We need the flap over a mower's height knob. Zero is the middle of its hinge axis; y points forward, z up.

A 4 mm rod runs along the axis, held in seats that begin at x ±97.7. The shell's opening is 205 mm wide at y -107 and 196 at y 15, and ends at y 20.7 in the middle; the flap should continue the shell's domed surface. Behind the flap lies a stop bar, which ends at y -108.5; its two arms run on under the flap to y -67, at x ±97 to ±100.5 and up to z 13. A push latch at (0, -93) holds it shut by a magnet: its steel plate, 15 mm across, is glued under the flap with its upper face at z 14. Opened to 95°, the flap rests on two ribs at x ±96.5, 9 mm wide, whose front faces lie 8 mm behind the axis and whose tops are 8.5 mm below it.

Someone will push the open flap with 20 N at its far edge. Full sun, 8,000 a year.

It has to match the shell in colour and age with it in the sun, so it is moulded in ASA, 2.6 mm thick, with its top cut from the shell's own surface.

A beam runs along each side, from y -62 forward, so that it clears the stop bar's arms. It stiffens the flap, takes the hinge rod in a 4.25 mm hole and carries the stop: its lower edge lies 8 mm under the axis and, at 95°, rests on the rib there. Past upright, the flap stays open by its own weight. A push of 20 N at 107 mm gives 2.1 N·m, at most 126 N on each beam if both share it.

Each beam is two ribs. At the skin, a rib under a visible 2.6 mm wall should have 1.6 mm at most; a single one, 2.8 mm thick at its lower edge, would reach 3.2 there and leave sink marks along both sides of the top. The two are 1.1 mm thick at their lower edge, at most 1.5 at the skin and 2 mm apart there. They stay inside the rod's seats, and both land on the stop; farther apart, the inner one would slip off it. The mould's steel between them is only 2 mm thick, so it needs good cooling. The rod's 136 N on two walls of 1.25 mm makes only 14 MPa. Side pins in the mould form the hinge holes.

A hollow boss, 11 mm across, gives the latch's plate its seat. Two low ridges above it show where to press.

The part in FreeCAD (millimetres):

```python
"""Hatch: the flap over the height knob. The axes run as in the brief, but its zero, the middle of the hinge axis, lies at (0, 161, 214) here."""

import math
import FreeCAD as App
import Part
from FreeCAD import Vector

SIDES = (1, -1)
WALL = 2.6
DRAFT = 1
ROOT_R = 0.8
DOME = [
    (-130, 144, 127, 131, 151, 139, 214, 115),
    (-120, 152, 125, 142, 152, 169, 214, 143),
    (-110, 159, 123, 152, 153, 192, 213, 168),
    (-98, 168, 122, 163, 153, 207, 211, 187),
    (-82, 179, 120, 177, 154, 222, 209, 207),
    (-62, 194, 118, 193, 154, 235, 208, 222),
    (-40, 210, 116, 209, 154, 247, 208, 233),
    (-20, 225, 114, 223, 154, 254, 209, 238),
    (0, 236, 113, 233, 153, 256, 210, 239),
    (30, 240, 113, 235, 152, 255, 211, 237),
    (70, 238, 113, 231, 150, 249, 212, 229),
    (130, 231, 112, 225, 144, 236, 210, 218),
    (190, 221, 110, 216, 137, 220, 204, 206),
    (250, 208, 108, 202, 130, 201, 195, 191),
    (310, 193, 106, 186, 126, 183, 186, 173),
    (360, 177, 104, 170, 124, 166, 178, 157),
    (400, 161, 102, 153, 122, 149, 173, 139),
    (445, 138, 100, 128, 120, 124, 167, 113),
]
CREASE_BLEND, SHOULDER_BLEND = 2, 5
FLANK_LEAN = 1 / 7  # the side wall leans in by so much for each millimetre of height
HUMP_CROWN = 2
STOP_HEEL_Y = 94  # the stop bar's arms end here, under the flap; the beams start beyond them
HATCH_EDGE = [(0, 53.5, 0), (101.5, 53.5, 1.5), (97, 175, 7), (0, 182.5, 800)]
HATCH_PIVOT, HATCH_ANGLE, HATCH_KEEL = (161, 214), 95, 8  # its side beams reach so far under the pivot
PUSH_RIDGES_Y, PUSH_RIDGE = (64, 75.5), (34, 1.2, 0.4)  # where the hatch is pressed: length, width, height
LATCH_AT, LATCH_Z = (0, 68), 224
HINGE_ROD_D = 4
BEAM_RIBS_X, BEAM_RIB_T = (92.9, 96.4), 1.1  # the two ribs of a beam, and their thickness at the lower edge; the draft brings it to 1.5 at the skin


def slope(degrees):
    return math.tan(math.radians(degrees))


def both(half):
    """The corners of a symmetric outline, anticlockwise, from those of its right half."""
    return [*half, *((-x, *rest) for x, *rest in reversed(half) if x)]


def oblong(x0, x1, y0, y1, r):
    return [(x0, y0, r), (x1, y0, r), (x1, y1, r), (x0, y1, r)]


def outline(corners, z=0.0):
    """A closed wire through anticlockwise corners (x, y, radius)."""
    bends = []
    for k, (x, y, r) in enumerate(corners):
        tip = Vector(x, y, z)
        a = (tip - Vector(*corners[k - 1][:2], z)).normalize()
        b = (Vector(*corners[(k + 1) % len(corners)][:2], z) - tip).normalize()
        turn = math.atan2(a.cross(b).z, a.dot(b))
        out = Vector(a.y + b.y, -a.x - b.x, 0).normalize()
        if turn > 1e-6:
            back = r * math.tan(turn / 2)
            bends.append((tip - a * back, tip - out * (r / math.cos(turn / 2) - r), tip + b * back))
    edges = []
    for bend, after in zip(bends, bends[1:] + bends[:1]):
        edges.append(Part.Arc(*bend).toShape())
        edges.append(Part.makeLine(bend[-1], after[0]))
    return Part.Wire(edges)


def prism(corners, z0, z1):
    """An outline drawn at z0 and raised to z1."""
    return Part.Face(outline(corners, z0)).extrude(Vector(0, 0, z1 - z0))


def peg(d, z0, z1, at=(0, 0), draft=0.5):
    """A round boss or hole, d across at z0; it narrows toward z1 by the draft."""
    long = z1 - z0
    return Part.makeCone(d / 2, d / 2 - long * slope(draft), long, Vector(*at, z0))


def rib(x, y0, y1, z0, z1, thick=1.6, draft=0.5):
    """A rib at x from y0 to y1, thick at its tip z1 and thicker at its root z0."""
    tip = thick / 2
    root = tip + abs(z1 - z0) * slope(draft)
    points = [Vector(x - tip, y0, z1), Vector(x + tip, y0, z1), Vector(x + root, y0, z0), Vector(x - root, y0, z0)]
    return Part.Face(Part.makePolygon(points + points[:1])).extrude(Vector(0, y1 - y0, 0))


def across(points, x0, x1):
    """A side view (y, z) drawn out from x0 to x1."""
    corners = [Vector(x0, y, z) for y, z in points]
    return Part.Face(Part.makePolygon(corners + corners[:1])).extrude(Vector(x1 - x0, 0, 0))


def dome_row(y):
    """The row of DOME at y, on curves that pass through the given rows, and the rate at which it changes."""
    rates = [[(v - u) / (b[0] - a[0]) for u, v in zip(a, b)] for a, b in zip(DOME, DOME[1:])]
    steps = [b[0] - a[0] for a, b in zip(DOME, DOME[1:])]
    slopes = [rates[0], *([(p * j + q * i) / (i + j) for p, q in zip(a, b)] for a, b, i, j in zip(rates, rates[1:], steps, steps[1:])), rates[-1]]
    k = max(i for i in range(len(steps)) if i == 0 or DOME[i][0] <= y)
    t, h = (y - DOME[k][0]) / steps[k], steps[k]
    ends = list(zip(DOME[k], DOME[k + 1], slopes[k], slopes[k + 1]))
    row = [(1 + 2 * t) * (1 - t) ** 2 * a + t * (1 - t) ** 2 * h * p + t * t * (3 - 2 * t) * b + t * t * (t - 1) * h * q for a, b, p, q in ends]
    return row, [6 * t * (1 - t) * (b - a) / h + (1 - t) * (1 - 3 * t) * p + t * (3 * t - 2) * q for a, b, p, q in ends]


def span_edge(points):
    """A line through two points, or a Bezier curve on three."""
    if len(points) == 2:
        return Part.makeLine(*points)
    curve = Part.BezierCurve()
    curve.setPoles(list(points))
    return curve.toShape()


def dome_section(y, depth):
    """The shell's section at y, depth under its outer face: crown, facets, humps and flanks with their blends."""
    (_, crown, vx, vz, rx, rz, sx, sz), rate = dome_row(y)
    sink = [depth * math.hypot(1, rate[i]) for i in (1, 3, 5, 7)]
    facet = max(rz - vz, 0) / (rx - vx) * 0.4 * depth
    valley, ridge = Vector(vx + facet, y, vz - sink[1]), Vector(rx + facet, y, rz - sink[2])
    shoulder = Vector(sx - depth * 1.1, y, sz - sink[3] + 0.2 * depth)
    foot = Vector(shoulder.x + (shoulder.z - 60) * FLANK_LEAN, y, 60)
    top, hump = Vector(0, y, 2 * (crown - sink[0]) - valley.z), (ridge + shoulder) * 0.5 + Vector(0, 0, 2 * HUMP_CROWN)
    near = lambda p, q, d: p + (q - p).normalize() * d
    spans = [(near(valley, top, CREASE_BLEND), valley, near(valley, ridge, CREASE_BLEND))]
    spans += [(spans[-1][-1], near(ridge, valley, CREASE_BLEND))]
    spans += [(spans[-1][-1], ridge, near(ridge, hump, CREASE_BLEND))]
    spans += [(spans[-1][-1], hump, near(shoulder, hump, SHOULDER_BLEND - depth / 2))]
    spans += [(spans[-1][-1], shoulder, near(shoulder, foot, SHOULDER_BLEND - depth / 2))]
    spans += [(spans[-1][-1], foot)]
    flip = lambda p: Vector(-p.x, p.y, p.z)
    spans = [(flip(spans[0][0]), top, spans[0][0]), *spans, (foot, flip(foot)), *(tuple(map(flip, s[::-1])) for s in spans[::-1])]
    return Part.Wire([span_edge(s) for s in spans])


def dome(depth=0.0):
    stations = [-130, -122, -113, -102, -89, -74, -57, -38, -18, 4, 28, 55, 85, 120, 160, 200, 240, 280, 320, 360, 400, 445]
    return Part.makeLoft([dome_section(y, depth) for y in stations], True, False, False, 8)


def cross_pin(d, y, z, x0, x1):
    return Part.makeCylinder(d / 2, x1 - x0, Vector(x0, y, z), Vector(1, 0, 0))


def hatch_beam(s):
    """Two ribs along each side of the hatch, thin enough to leave no sink marks: they stiffen it and take the hinge rod, and their front ends meet the rib that stops the open hatch."""
    y, z = HATCH_PIVOT
    keel = z - HATCH_KEEL
    side = [(STOP_HEEL_Y + 5, 224), (y - 20, keel + 2), (y - 5, keel), (y, keel), (y + 25, keel + 25 * slope(HATCH_ANGLE - 89)), (y + 25, 246), (STOP_HEEL_Y + 4, 246)]
    return [across(side, -120, 120).common(rib(s * x, 50, 190, 247, keel - 1, BEAM_RIB_T)) for x in BEAM_RIBS_X]


def make_hatch():
    strike_z = LATCH_Z + 4
    # the beams and the strike's boss stand in the room
    room = dome(WALL).common(Part.makeBox(210, 145, 60, Vector(-105, 45, 190)))
    room = room.cut([*(beam_rib for s in SIDES for beam_rib in hatch_beam(s)), peg(11, strike_z, 246, LATCH_AT, -0.5)])
    # the roots of the ribs and the boss, on the curved ceiling within the room's borders
    ceiling = [f for f in room.Faces if isinstance(f.Surface, Part.BSplineSurface)]
    roots = [e for f in ceiling for e in f.Edges if abs(e.CenterOfMass.x) < 104 and 46 < e.CenterOfMass.y < 189]
    room = room.makeFillet(ROOT_R, roots)

    skin = dome()
    hatch = prism(both(HATCH_EDGE), 200, 245).common(skin)
    long, wide, high = PUSH_RIDGE
    raised = skin.translated(Vector(0, 0, high))
    for y in PUSH_RIDGES_Y:
        ridge = prism(oblong(-long / 2, long / 2, y - wide / 2, y + wide / 2, wide / 3), 232, 245)
        hatch = hatch.fuse(ridge.common(raised))
    hatch = hatch.cut(room)
    return hatch.cut([cross_pin(HINGE_ROD_D + 0.25, *HATCH_PIVOT, -110, 110), peg(8, strike_z, 236.5, LATCH_AT, DRAFT)])


result = make_hatch()
Part.show(result)
```
